Cover a heated microplate shaker's drive and mains parts. Take z from bench, x from mid-width, y rearward.

- Chassis floor z = 12, M4 screws (±131, −88), (±131, 60); rear panel 158 mm wide, to z = 84.
- Four 12 mm pillars at (±75, −35), (±75, 25), orbit radius 1.5 mm; platform above z = 101; plug access 56 × 76 mm at (0, 17).
- Lid feet (±110, −92), z = 94. Hinges: seat z = 114.5, M3 at x ±47.5, ±60.5, y 110.5. Cable slot 17 × 7 mm at (20, 112.7); the cable's clip hangs inside, 2.9 mm tapping screw (78, 114), seat z = 99.5.
- Front overlay 150 × 63.5 mm, 22° off upright, lower middle (0, −121.7, 35). From there: display 71 × 24, window 78 × 31 × 1 mm, at (−22, 33), 6 mm encoder shaft in 7 mm bush (35, 33), M3 screws x −68, 52, y 16, 55.

Keep out 30 mL spills. Ethanol wiping. Within 320 × 290 mm. 2,000 yearly.

Mains parts lie underneath, so the plastic is flame-retardant: PC-ABS V0, injection moulded with 3 mm walls. The sides lean in 7.5°, the front 12° and the rear 2°, which lets the shell leave its mould.

**Deck.** It lies at z = 94, where the lid's feet rest. A ridge behind it rises to 110 and carries the hinge bosses up to their seat.

**Spills.** A puddle of water stands about 3.5 mm deep on the plastic. Every deck opening has a collar 5 mm high and 2 mm thick. The pillar holes narrow from 22 to 21.7 mm, which leaves 10.85 − 6 − 1.5 = 3.4 mm round the orbit. The encoder's hole in the front leaves 0.5 mm round the bush, and water that runs off the deck's front edge would enter there. So a collar 3 mm high and 9.6 mm across stands round the hole, within the overlay's 10 mm hole and under the knob. The knob's rim is 1.5 mm off the panel and the overlay 0.5 mm thick, so water gets under the knob only through a gap of 1.5 − 0.5 = 1 mm. It then runs down round the collar, which rises 3 − 0.5 = 2.5 mm above the overlay. The knob's hub is 5 mm off the panel when pressed, and clears the collar by 2 mm.

**Front.** The display's opening, its window's rebate and the encoder's hole with its collar all stand square to the sloped panel, so one slide in the mould, drawn out square to the panel, forms them. A slide drawn straight along y would catch on the collar by 3 × tan 22° = 1.2 mm. The four screw holes lie outside the slide, so they are drilled after moulding.

**Fixing.** Bosses 9 mm wide take M4 inserts, and ribs tie them to the side walls.

CAD program (build123d, mm):

```python
"""Base shell."""

from math import copysign, cos, radians, sin, tan
from build123d import *

SHELL_WALL, SHELL_Z, DECK_Z, RIDGE_Z = 3, 10, 94, 110
SHELL_HALF, SHELL_FRONT, SHELL_REAR = 140, -128, 125
SHELL_LEANS = (7.5, 12, 2)  # sides, front, rear
SHELL_FRONT_R, SHELL_REAR_R, RIDGE_R, RIDGE_Y = 30, 46, 3, 99
SHELL_BOSSES = [(x, y) for x in (-131, 131) for y in (-88, 60)]
NOTCH_HALF, NOTCH_Z = 76, 80  # opening for the rear panel
WELL, WELL_Y, PILLAR_HOLE, COLLAR_T, COLLAR_H = (56, 76), 22, 22, 2, 5
PORT, PORT_AT, PORT_WALL, PORT_H = (17, 7), (20, 112.7), 1.8, 4.5  # the lid's cable and its plug pass the ridge here
PANEL_W, PANEL_L, PANEL_R, PANEL_LEAN = 150, 63.5, 6, 22
PANEL = Plane(origin=(0, -121.7, 35), x_dir=(1, 0, 0), z_dir=(0, -cos(radians(PANEL_LEAN)), sin(radians(PANEL_LEAN))))
LCD_AT = (-22, 33)
KNOB_AT = (35, 33)
KNOB_HOLE = 8
KNOB_COLLAR = (9.6, 3)  # width and height; it keeps spills out of the hole and fits the overlay's 10 mm one
LCD_OPENING, WINDOW, WINDOW_T = (73.5, 26.5), (78, 31), 1  # the window lies in a rebate
DISPLAY_POSTS = [(u, v) for u in (-68, 52) for v in (16, 55)]
HINGE_Y = 103
HINGE_Z = 118
HINGE_XS = (-54, 54)
HINGE_L = 22
HINGE_BARREL = 7
HINGE_PITCH = 13
HINGE_REACH = 7.5
FIXED_LEAF = 15.7
FIXED_SCREWS = [(x + s * HINGE_PITCH / 2, HINGE_Y + HINGE_REACH) for x in HINGE_XS for s in (-1, 1)]
BOSS_OUTSIDE = 6.5
BOSS_PILOT = 2.4
CHASSIS_Z = 10
CHASSIS_T = 2
FLOOR_Z = CHASSIS_Z + CHASSIS_T
CLIP_BOSS_L = 7.5
RIDGE_CLIP = (78, 114)
DRIVE_Y = -5
PILLARS = [(x, y) for x in (-75, 75) for y in (-30, 30)]
SUNK = {2: (2.4, 4.5), 2.5: (2.9, 5.6), 3: (3.4, 6.7), 4: (4.5, 9)}  # clearance hole and ISO 10642 head


def slope(angle):
    return tan(radians(angle))


def at(z, points):
    return [Location((x, y, z)) for x, y in points]


def under(z, points):
    return [Location((x, y, z), (180, 0, 0)) for x, y in points]


def countersink(size, depth):
    CounterSinkHole(SUNK[size][0] / 2, SUNK[size][1] / 2, depth, counter_sink_angle=90, mode=Mode.SUBTRACT)


def across(outline, half=200):
    """A side profile (y, z), drawn out along x."""
    with BuildPart() as prism:
        with BuildSketch(Plane.YZ):
            Polygon(*outline, align=None)
        extrude(amount=half, both=True)
    return prism.part


def tapered(half, front, rear, z0, z1, leans, inset):
    """A box whose sides, front and rear lean in above z0; inset moves these four faces inward."""
    side_in, front_in, rear_in = ([inset / cos(radians(a)) + h * slope(a) for h in (0, z1 - z0)] for a in leans)
    with BuildPart() as box:
        with BuildSketch(Plane.XZ):
            Polygon((side_in[0] - half, z0), (half - side_in[0], z0), (half - side_in[1], z1), (side_in[1] - half, z1), align=None)
        extrude(amount=300, both=True)
        add(across([(front + front_in[0], z0), (rear - rear_in[0], z0), (rear - rear_in[1], z1), (front + front_in[1], z1)]), mode=Mode.INTERSECT)
    return box.part


def pin(d, length, draft=0.5):
    """A drafted boss or core pin along +z, d across at z = 0; a negative draft narrows it."""
    return Solid.make_cone(d / 2, d / 2 + length * slope(draft), length)


def shell_form(inset):
    """The base shell's outside, or the room within it."""
    with BuildPart() as form:
        add(tapered(SHELL_HALF, SHELL_FRONT, SHELL_REAR, SHELL_Z, RIDGE_Z + 20, SHELL_LEANS, inset))
        upright = [e for e in form.edges() if SHELL_Z + 1 < e.center().Z < RIDGE_Z]
        fillet([e for e in upright if e.center().Y < 0], SHELL_FRONT_R - inset)
        fillet([e for e in upright if e.center().Y > 0], SHELL_REAR_R - inset)
        with BuildSketch(Plane.YZ) as side:
            deck, ridge, foot = DECK_Z - inset, RIDGE_Z - inset, RIDGE_Y + inset
            Polygon((-200, 0), (200, 0), (200, ridge), (foot + 2, ridge), (foot, deck), (-200, deck), align=None)
            fillet([v for v in side.vertices() if abs(v.X - foot) < 0.1], RIDGE_R + inset)
            if not inset:
                fillet([v for v in side.vertices() if abs(v.X - foot - 2) < 0.1], RIDGE_R + 1)
        extrude(amount=200, both=True, mode=Mode.INTERSECT)
        if not inset:
            crease = [e for e in form.edges() if e.bounding_box().min.Z > DECK_Z - 0.1]
            fillet([e for e in crease if not (e.bounding_box().size.X > 200 and RIDGE_Y - 5 < e.center().Y < RIDGE_Y + 8)], RIDGE_R)
    return form.part


def panel_recess(inset):
    with BuildPart() as recess:
        with BuildSketch(PANEL.offset(-inset)):
            with Locations((0, -inset)):
                RectangleRounded(PANEL_W + 2 * inset, PANEL_L + 30, PANEL_R + inset, align=(Align.CENTER, Align.MIN))
        extrude(amount=70, taper=-2)
    return recess.part


def panel_window():
    """The LCD's opening and the window's rebate stand square to the panel, the way the mould's slide draws out."""
    with BuildPart() as window:
        for (width, height), depth in ((LCD_OPENING, SHELL_WALL), ([v + 0.4 for v in WINDOW], WINDOW_T)):
            with BuildSketch(PANEL):
                with Locations(LCD_AT):
                    Rectangle(width, height)
            extrude(amount=-depth)
    return window.part


def deck_openings(grow):
    with BuildSketch() as openings:
        with Locations((0, WELL_Y + DRIVE_Y)):
            RectangleRounded(WELL[0] + 2 * grow, WELL[1] + 2 * grow, 8 + grow)
        with Locations(*[(x, y + DRIVE_Y) for x, y in PILLARS]):
            Circle(PILLAR_HOLE / 2 + grow)
    return openings.sketch


def port(grow):
    return PORT[0] + 2 * grow, PORT[1] + 2 * grow


def shell_outside():
    """The base shell before it is hollowed."""
    with BuildPart() as outside:
        add(shell_form(0))
        add(panel_recess(0), mode=Mode.SUBTRACT)
        with BuildSketch(Plane.XY.offset(DECK_Z)):
            add(deck_openings(COLLAR_T))
        extrude(amount=COLLAR_H, taper=1)
        with BuildSketch(Plane.XY.offset(DECK_Z + COLLAR_H)):
            add(deck_openings(0))
        extrude(amount=-COLLAR_H - SHELL_WALL, taper=1, mode=Mode.SUBTRACT)
        with BuildSketch(Plane(origin=(*PORT_AT, RIDGE_Z))):
            SlotOverall(*port(PORT_WALL))
        extrude(amount=PORT_H, taper=1)
        with BuildSketch(Plane(origin=(*PORT_AT, RIDGE_Z + PORT_H))):
            SlotOverall(*PORT)
        extrude(amount=-PORT_H - SHELL_WALL, taper=0.5, mode=Mode.SUBTRACT)
        with BuildSketch(Plane.XY.offset(HINGE_Z - HINGE_BARREL / 2)):  # heels that the hinges bear on
            with Locations(*[(x, HINGE_Y + FIXED_LEAF - 1.4) for x in HINGE_XS]):
                Rectangle(HINGE_L - 2, 1.8)
        extrude(amount=-6, taper=-1)
        with Locations(under(HINGE_Z - HINGE_BARREL / 2, FIXED_SCREWS)):
            add(pin(7.5, 6, 1))
            add(pin(4, 6, -0.2), mode=Mode.SUBTRACT)  # heat-set inserts
    return outside.part


def shell_moulding():
    clip_boss = (*RIDGE_CLIP, RIDGE_Z - SHELL_WALL - CLIP_BOSS_L)
    with BuildPart() as room:
        add(shell_form(SHELL_WALL))
        add(panel_recess(SHELL_WALL), mode=Mode.SUBTRACT)
        with Locations(at(FLOOR_Z, SHELL_BOSSES)):
            add(pin(9, DECK_Z), mode=Mode.SUBTRACT)
        with BuildSketch(Plane.XY.offset(FLOOR_Z)):
            with Locations(*[(x + copysign(5, x), y) for x, y in SHELL_BOSSES]):
                Rectangle(6, 2)  # ties each boss to the wall
        extrude(amount=40, taper=-0.5, mode=Mode.SUBTRACT)
        with Locations(clip_boss):
            add(pin(BOSS_OUTSIDE, CLIP_BOSS_L), mode=Mode.SUBTRACT)
    with BuildPart() as cores:
        with Locations(clip_boss):
            add(pin(BOSS_PILOT, CLIP_BOSS_L, -0.5))
        with Locations(at(FLOOR_Z, SHELL_BOSSES)):
            add(pin(5, 48, -0.5))  # heat-set inserts
        add(shell_form(SHELL_WALL), mode=Mode.INTERSECT)
    with BuildPart() as shell:
        add(shell_outside())
        add([room.part, cores.part, panel_window()], mode=Mode.SUBTRACT)
        with Locations(PANEL):  # the encoder's hole and its collar, drafted for the same slide
            with Locations(KNOB_AT):
                add(pin(*KNOB_COLLAR, -0.5))
            with Locations((*KNOB_AT, -SHELL_WALL)):
                add(pin(KNOB_HOLE, SHELL_WALL + KNOB_COLLAR[1]), mode=Mode.SUBTRACT)
        with BuildSketch(Plane.XZ.offset(-SHELL_REAR - 5)) as notch:
            with Locations((0, SHELL_Z - 1)):
                Trapezoid(2 * NOTCH_HALF + 2, NOTCH_Z - SHELL_Z + 1, 87, align=(Align.CENTER, Align.MIN))
            fillet(notch.vertices().group_by(Axis.Y)[-1], 5)
        extrude(amount=15, mode=Mode.SUBTRACT)
    return shell.part


with BuildPart() as shell:
    add(shell_moulding())
    with Locations(PANEL):
        with Locations(*DISPLAY_POSTS):
            countersink(3, SHELL_WALL)

result = shell.part
```
